- Holds a soft bumper ring on the free lower end of a lead screw, and turns with it.
- Datum: the lead screw's end face, 6.3 mm across.
- The bumper fits round that end: 18 mm outside, 6.3 mm inside, 2 mm thick, level with the end face.
- The end has an M3 thread on its axis, 6.5 mm deep, for a countersunk M3 x 8 screw.
- If the main stop is badly set, a nut lands on the bumper with up to 1,100 N, pushing the washer off the end.
- A moving bracket passes 11 mm from the axis.
- Greasy cleanroom air. Quantity: 400 a year.

The washer has to back up a soft ring without reaching the bracket. At 14 mm across it supports most of the 18 mm bumper and leaves 4 mm to the bracket.

It is turned from 303 bar and parted off at 2.5 mm. The countersink, 6.72 mm wide, goes 1.66 mm deep and leaves 0.84 mm of straight 3.4 mm hole. Its cone centres the washer on the screw, which a flat head in a clearance hole would not do. The M3 x 8 screw then has 5.5 mm in the lead screw, inside the 6.5 mm of thread.

At 1,100 N the steel round the head shears at about 1,100/(π x 6.72 x 2.5) = 21 MPa. Bending loads the washer harder. The bumper's push is centred about 5.3 mm from the axis and the head bears at about 2.5 mm, so a cut across the washer carries 1,100 x 2.8/π = 980 N mm. The two sections beside the countersink, each 3.64 x 2.5 mm, take that at 980/(2 x 3.64 x 2.5²/6) = about 130 MPa, under the 240 MPa or so at which 303 yields. The M3 screw carries the higher stress, at 1,100/5.03 = 219 MPa.

The part in CadQuery (millimetres):

```python
"""End washer. Its countersunk lower face is at z = 0; the lead screw's end face, the datum, lies on its top at z = 2.5."""

import cadquery as cq

CLEAR = {2: 2.4, 2.5: 2.9, 3: 3.4, 4: 4.5, 5: 5.5, 6: 6.6}
END_WASHER_D = 14
END_WASHER_T = 2.5
SINK_D = 6.72  # ISO 10642 M3

result = (
    cq.Workplane("XY")
    .circle(END_WASHER_D / 2)
    .extrude(END_WASHER_T)
    .faces("<Z")
    .workplane(origin=(0, 0, 0))
    .cskHole(CLEAR[3], SINK_D, 90)
)
```
